Each side of a bathroom vanity's cupboard is closed by a panel that also keeps the oak frame from racking. Heights are from the room's floor.

1. It fits between two posts 413 mm apart. Each has a groove 9.2 mm wide and 7 mm deep, round-ended, from 362 to 716 mm up, centred 12.5 mm behind the post's outer face.
2. Above, at 720 mm, a rail has the same groove along its whole underside.
3. The cupboard floor's edge, 9 mm thick with its top at 383 mm, enters the panel's inner face by 4.5 mm and may press down with 200 N. The panel must hide the floor's underside at 368 mm.
4. Towels lie below; stay above 340 mm.
5. It is glued on all the edges that meet the frame, in a damp room, and its outer face is on show.
6. Sheets can be machined from one face only. 2,000 a year.

Glue on opposite edges rules out solid wood, which would swell and split across 413 mm. I take 12 mm moisture-resistant plywood with an oak face.

Sheet thickness wanders, so the tongues can't rely on it. With the show face down on the router's bed, they are cut to 9 mm measured from the bed, and fit the 9.2 mm grooves whatever the sheet. They are 6 mm long, which leaves 1 mm free in the groove.

The side tongues stop 14 mm short of the panel's lower edge and of the rail. That keeps their square ends, and the 3.5 mm cutter radius beside them, out of the grooves' round ends, while the panel's full edge covers the groove.

The floor's housing is 9.2 mm high and 5 mm deep, cut in the same setting, and leaves 7 mm of sheet. The panel's lower edge is at 358 mm, 10 mm below the floor's underside.

The part in CadQuery (millimetres):

```python
"""Side panel, lying on its show face (z = 0); y runs up it from its lower edge, which is 358 mm above the room's floor."""

import cadquery as cq

DEPTH = 533
POST = 60
POST_L = 760
LIFT = 8  # the posts' lower ends stand this far above the room's floor, on adjustable feet
FRAME_Z = LIFT + POST_L
SHORT = DEPTH - 2 * POST
RAIL_H = 48
RAIL_Z = FRAME_Z - RAIL_H
CASE_Z = LIFT + 350
SILL_H = 25
PANEL_T = 12
TONGUE, TONGUE_T, SHOULDER, PLAY = 6, 9, 14, 0.2  # tongues are routed to thickness from the hidden face
GROOVE_W = TONGUE_T + PLAY
HOUSING = 5
HOUSING_UP = SILL_H - TONGUE_T + GROOVE_W / 2
ROUTED_R = 3.5


def panel_outline(length):
    """A tongue at each side goes into a post, and the top edge into the rail."""
    high = RAIL_Z - CASE_Z
    return (
        cq.Workplane("XY")
        .box(length, high + TONGUE, TONGUE_T, centered=(True, False, False))
        .union(
            cq.Workplane("XY")
            .center(0, high / 2)
            .rect(length + 2 * TONGUE, high - 2 * SHOULDER)
            .extrude(TONGUE_T)
        )
        .edges("|Z")
        .filter(lambda e: abs(e.Center().x) < length / 2 + 1 and 1 < e.Center().y < high)
        .fillet(ROUTED_R)
    )


def panel_field(length):
    """What stays at the sheet's full thickness, inside the tongues."""
    return cq.Workplane("XY").box(length, RAIL_Z - CASE_Z, PANEL_T, centered=(True, False, False))


length = SHORT

# housing for the floor
housing = (
    cq.Workplane("XY", origin=(0, HOUSING_UP, PANEL_T - HOUSING))
    .rect(length + 2 * TONGUE, GROOVE_W)
    .extrude(HOUSING)
)

result = panel_outline(length).union(panel_field(length)).cut(housing)
```
